A small four-wheeled classroom robot has a box body, and each long side carries two gearmotors on its inner face. Design that side. Datum: its outer face, at axle height, midway between the axles.

- 4,000 a year; one design serves left and right.
- 5.4 mm wheel shafts pass through at 64 mm to either side. Towards the middle from each shaft, a motor has a 4 mm peg at 11 mm and two M3 screws at 20.5 mm, 17.5 mm apart in height.
- Lid and floor rest on it, 33 mm apart. M3 threads are needed above and below, 7 mm inboard, at ±39.5 mm (covers) and ±69 mm (end walls); the lid's screws are undone often.
- The end walls' inner faces stand at ±82.5 mm, and slant back at 45 degrees from 8.4 mm above and 7.9 mm below the axle.
- 6.4 mm screw heads hang under the lid at ±59 mm, 14 mm inboard.
- Each wheel brings 4 N upwards and 3 N sideways at the floor, 32.5 mm below the axle and 18 mm outboard.

A channel gives the motors a flat web and the covers two ledges in one piece. I laser-cut it from 1.5 mm 5052 and fold two 12 mm flanges. A wheel's moment is only 4 x 18 + 3 x 32.5 = 170 N mm, so the sheet needs no ribs.

Screws that are often undone need more thread than the three turns in 1.5 mm, so the flanges get drilled 4.2 mm seats for M3 clinch nuts. At 7 mm inboard they clear the bend. The seats at ±69 mm are only 4.5 mm from the flange's end, 0.3 mm less than an M3 clinch nut needs. A flange longer by that much would end at 73.8 mm, but the end wall's slant meets the lower flange's face at 82.5 - (16.5 - 7.9) = 73.9 mm, and 0.1 mm is too little for the wall's bend and paint. So I keep the length and press these nuts in a fixture, with a stop against the flange's end that holds the edge from bulging.

The shaft hole is 8 mm, so the shaft never rubs. The peg gets 4.5 mm and the screws 3.4 mm.

The flanges stop at ±73.5 mm. Beyond them the web runs on as a pointed nose to ±82.2 mm, 0.3 mm short of the end wall. Two notches of 4 mm radius in the upper flange clear the hanging screw heads by 0.8 mm.

The piece is symmetrical about its middle, so it fits either side with the notches up.

The model, in OpenSCAD:

```openscad
// Side rail. A channel along X; z = 0 is the outside of the web, and +Y is up.

$fn = 96;

TYRE_D = 65;
WHEELBASE = 128;
AXLE_Z = TYRE_D / 2;
SHEET = 1.5;
BEND_R = 1.5;
M3_CLEAR = 3.4;
BOX_W = 108;
BOX_L = 168;
RAIL_H = 33;
RAIL_FLANGE = 12;
RAIL_FLANGE_L = 147;
RAIL_GAP = 0.3;  // between the rail's nose and the end wall
RAIL_RELIEF = 0.8;  // the nose stands clear of the bends
RAIL_NOTCH_D = 8;  // room for the screw heads under the lid
SHAFT_HOLE = 8;
PEG_HOLE = 4.5;
NOSE_SLANT = 9.5;
SCREW_X = 47;
COVER_SCREW_Y = 39.5;
FRAME_SCREW_Y = 69;
RAIL_BOTTOM = AXLE_Z - RAIL_H / 2;
FLOOR_BOTTOM = RAIL_BOTTOM - SHEET;
RAIL_SCREW_Z = BOX_W / 2 - SCREW_X;
RAIL_SCREWS = [-FRAME_SCREW_Y, -COVER_SCREW_Y, COVER_SCREW_Y, FRAME_SCREW_Y];
STANDOFF_X = 40;
STANDOFF_Y = 59;
BOLT_X = 20.5;
BOLT_PITCH = 17.5;
PIN_X = 11;  // the motor's peg, from its shaft
CLINCH_SHANK = 4.2;
eps = 0.01;

// A closed outline from its half at y > 0.
function both_sides(half) =
    concat(half, [for (i = [len(half) - 1 : -1 : 0]) [half[i][0], -half[i][1]]]);

// Upper half of the web's pointed end, which lies inside the end wall.
function rail_nose() =
    let (
        tip = BOX_L / 2 - SHEET - RAIL_GAP,
        slant = BOX_L / 2 - NOSE_SLANT + AXLE_Z - FLOOR_BOTTOM - (SHEET + RAIL_GAP) * sqrt(2),
        shoulder = RAIL_H / 2 - SHEET - BEND_R - RAIL_RELIEF
    )
    [[RAIL_FLANGE_L / 2, shoulder], [slant - shoulder, shoulder], [tip, slant - tip]];

// Shaft, peg and bolt holes of the two gearmotors: x, y, diameter.
function rail_holes() =
    let (one = [
        [0, 0, SHAFT_HOLE],
        [PIN_X, 0, PEG_HOLE],
        [BOLT_X, BOLT_PITCH / 2, M3_CLEAR],
        [BOLT_X, -BOLT_PITCH / 2, M3_CLEAR]
    ])
    [for (end = [-1, 1], h = one) [end * (WHEELBASE / 2 - h[0]), h[1], h[2]]];

// Rounded rectangle, centred on x and standing on y = 0.
module rounded_rect(w, h, r) {
    offset(r = r) offset(delta = -r)
        translate([-w / 2, 0]) square([w, h]);
}

module channel() {
    intersection() {
        translate([-RAIL_H / 2, 0]) square([RAIL_H, RAIL_FLANGE]);
        difference() {
            rounded_rect(RAIL_H, 2 * RAIL_FLANGE, BEND_R + SHEET);
            translate([0, SHEET])
                rounded_rect(RAIL_H - 2 * SHEET, 2 * RAIL_FLANGE, BEND_R);
        }
    }
}

// The flat of the web, from nose to nose.
module web() {
    hull()
        for (end = [0, 1])
            mirror([end, 0]) polygon(both_sides(rail_nose()));
}

difference() {
    union() {
        rotate([90, 0, 90])
            linear_extrude(RAIL_FLANGE_L, center = true) channel();
        linear_extrude(SHEET) web();
    }

    for (h = rail_holes())
        translate([h[0], h[1], -eps])
            cylinder(d = h[2], h = SHEET + 2 * eps);

    // seats of the M3 clinch nuts; a fixture holds the flange's ends while the outer ones are pressed in
    for (x = RAIL_SCREWS)
        translate([x, 0, RAIL_SCREW_Z])
            rotate([90, 0, 0])
                cylinder(d = CLINCH_SHANK, h = 2 * RAIL_H, center = true);

    for (end = [-1, 1])
        translate([end * STANDOFF_Y, 0, BOX_W / 2 - STANDOFF_X])
            rotate([-90, 0, 0])
                cylinder(d = RAIL_NOTCH_D, h = RAIL_H);
}
```
